- Anchors the tether's pull at the tail of a pipe crawler, so that the electric plug below hangs slack.
- Datum: the point midway between two M6 threads in the flat aluminium tail. They are 80 mm apart on a level line and 12 mm deep.
- Shackle: 10 mm pin, 16 mm between the jaws, eyes 26 mm across. It must swing sideways without touching the tail.
- Load: 2,000 N straight back, when a stuck crawler is hauled out.
- Room: the tail is 114 mm wide. A valve's top lies 18 mm below the datum.
- Sewage and grit, often wet for days.
- 240 a year.

A flat plate does the job if the pull stays in its plane. I lay 12 mm of 304 level and run both M6 screws through its edges at mid-thickness. Eye and screws are then in one plane, and nothing bends the plate across its thickness. It also fits the 16 mm jaw.

The outline is cut by laser; the 11 mm eye and the screw holes are drilled in a jig. The eye stands 22 mm off the tail, which leaves 9 mm behind the shackle's eyes.

Each screw takes 1,000 N. The ears are 10 mm deep and work as short beams from the screws inward. The highest stress is in the 8 mm fillet: 1,000 N x 13 mm over 232 mm³ is 56 MPa, against about 205 MPa yield. Screws 20 mm long leave 10 mm in the aluminium.

CAD program (build123d, mm):

```python
"""Tow bracket. Takes the tether's pull through a shackle, in line with its two screws, and leaves the plug slack.

The origin is on the plate's underside, 6 mm below the datum; Y runs back from the tail, and Z up.
"""

import math
from build123d import *

CLEAR = {1.6: 1.8, 2: 2.4, 2.5: 2.9, 3: 3.4, 4: 4.5, 5: 5.5, 6: 6.6}  # ISO 273 medium
DRILL_POINT = 140
TOW_T = 12
TOW_W = 96
TOW_EAR = 10
TOW_REACH = 37
TOW_EYE = 11
TOW_EYE_Y = 22
TOW_SCREW_X = 40


def outline(points, plane=Plane.XY):
    """A closed outline; a third number rounds that corner, or chamfers it if negative."""
    corners = []
    for before, point, after in zip(points[-1:] + points[:-1], points, points[1:] + points[:1]):
        p, size = Vector(*point[:2]), point[2] if len(point) > 2 else 0
        a, b = (Vector(*before[:2]) - p).normalized(), (Vector(*after[:2]) - p).normalized()
        half = math.radians(a.get_angle(b)) / 2
        if size > 0:
            corners.append([p + a * (size / math.tan(half)), p + (a + b).normalized() * (size / math.sin(half) - size), p + b * (size / math.tan(half))])
        else:
            corners.append([p - a * size, p - b * size] if size else [p])
    edges = []
    for corner, following in zip(corners, corners[1:] + corners[:1]):
        if len(corner) > 1:
            edges.append(Edge.make_three_point_arc(*corner) if len(corner) == 3 else Edge.make_line(*corner))
        if (following[0] - corner[-1]).length > 1e-6:
            edges.append(Edge.make_line(corner[-1], following[0]))
    return plane * Face(Wire(edges))


def section(points):
    """Half section (radius, height) of a piece that is turned about Z."""
    return outline(points, Plane.XZ)


def mirrored(half):
    return half + [(-p[0], *p[1:]) for p in half[::-1]]


def spun(points):
    return Solid.revolve(section(points), 360, Axis.Z)


def point_length(d, point=DRILL_POINT):
    return d / 2 / math.tan(math.radians(point / 2))


def drilled(d, depth, lead=0, flat=False, point=DRILL_POINT):
    """A hole with its mouth at the origin, running down Z."""
    mouth = [(d / 2 + lead, 0), (d / 2, -lead)] if lead else [(d / 2, 0)]
    return spun([(0, 0), *mouth, (d / 2, -depth), (0, -depth - (0 if flat else point_length(d, point)))])


def cut(cutter, plane, spots=((0, 0),)):
    """Takes the cutter out of the piece in hand, at each spot of the plane."""
    add([cutter.moved(plane.location * Pos(*spot)) for spot in spots], mode=Mode.SUBTRACT)


def level(z, way=1):
    return Plane((0, 0, z), x_dir=(1, 0, 0), z_dir=(0, 0, way))


def end(y, way=-1):
    """A face across Y that looks toward way; spots on it are (-way * x, z)."""
    return Plane((0, y, 0), x_dir=(-way, 0, 0), z_dir=(0, way, 0))


with BuildPart() as bracket:
    extrude(outline(mirrored([(TOW_W / 2, 0, 1.5), (TOW_W / 2, TOW_EAR, 1.5), (26, TOW_EAR, 8), (9, TOW_REACH, 14)])), TOW_T, dir=(0, 0, 1))
    cut(drilled(TOW_EYE, TOW_T, flat=True), level(TOW_T), [(0, TOW_EYE_Y)])
    cut(drilled(CLEAR[6], TOW_EAR, flat=True), end(0), [(s * TOW_SCREW_X, TOW_T / 2) for s in (-1, 1)])

result = bracket.part
```
